An underwater vehicle's frame is made of HDPE plates, joined edge to face. At each joint an M5 screw passes through a side plate and enters the edge of a 12 mm plate at mid-thickness, in a 5.5 mm hole; its tip stops 20 mm from that edge. We need the piece that this screw threads into. It goes into a pocket routed from the plate's top face, anywhere from 4 to 26 mm from the edge, and may not stand proud of either face. The screw is drawn to 0.5 N m, a pull of about 500 N, and the plastic creeps under steady pressure. The fitter can't see the thread when the screw goes in. Fresh and sea water; 840 a year.

The plastic decides the size. A round nut 17.8 mm across bears on the pocket over 9.3 mm of its height, between its chamfers. Less the screw hole, that is about 142 mm², so 500 N presses with 3.5 MPa. A 10 mm barrel would press with about twice that.

The nut is 12 mm high, flush with both faces, and its M5 thread crosses at mid-height. The lowest 2 mm is milled to a tongue 5.7 mm wide, in line with the thread. It drops into a slot in the pocket's floor, so the thread faces the screw without being seen, and the nut can't turn. The shoulder above the tongue rests on the floor and sets the height.

Stainless steel 316 bears sea water uncoated. The body is turned from bar, then milled and cross-tapped. A small chamfer on the shoulder clears the pocket's corner.

The part in build123d (millimetres):

```python
"""Barrel nut."""

from build123d import *

UP = (0, 0, 1)
PLATE_T = 12
BARREL_D = 18
BARREL_FLOOR, BARREL_SLOT, TONGUE_PLAY = 2, (16, 6), 0.3  # a nut stands on the floor of its seat, and its tongue in a slot there lines up its thread
HANGING = (Align.CENTER, Align.CENTER, Align.MAX)


def outline(corners, plane=Plane.XY):
    """A closed sketch through corners (u, v) or (u, v, r)."""
    points, radii = [], []
    for before, corner, after in zip(corners[-1:] + corners[:-1], corners, corners[1:] + corners[:1]):
        here, r = Vector(corner[:2]), corner[2] if len(corner) > 2 else 0
        ends = [here + (Vector(p[:2]) - here).normalized() * -r for p in (before, after)] if r < 0 else [here]
        points += ends
        radii += [max(r, 0)] * len(ends)
    with BuildSketch(plane, mode=Mode.PRIVATE) as sketch:
        with BuildLine():
            FilletPolyline(points, radius=radii, close=True) if any(radii) else Polyline(points, close=True)
        make_face()
    return sketch.sketch


def turned(profile, mode=Mode.ADD):
    """Revolves corners (r, z) about z."""
    revolve(outline(profile, Plane.XZ), Axis.Z, mode=mode)


def seat(at, way=UP, x_dir=None):
    """The place at a point, with z along way."""
    return Plane(at, x_dir=x_dir, z_dir=way).location


def bore(d, depth):
    Cylinder(d / 2, depth, align=HANGING, mode=Mode.SUBTRACT)


def barrel_slots(points, play=0):
    with BuildSketch(mode=Mode.PRIVATE) as slots:
        with Locations(points):
            SlotOverall(*(v - play for v in BARREL_SLOT), rotation=90)
    return slots.sketch


BARREL_PROFILE = [(0, 0), (BARREL_D / 2 - 0.1, 0, -BARREL_FLOOR - 0.4), (BARREL_D / 2 - 0.1, PLATE_T, -0.3), (0, PLATE_T)]

with BuildPart() as nut:
    turned(BARREL_PROFILE)
    with BuildSketch():
        Circle(BARREL_D / 2)
        add(barrel_slots([(0, 0)], TONGUE_PLAY), mode=Mode.SUBTRACT)
    extrude(amount=BARREL_FLOOR, mode=Mode.SUBTRACT)
    with Locations(seat((0, BARREL_D / 2, PLATE_T / 2), (0, 1, 0))):
        bore(5, BARREL_D)

result = nut.part
```
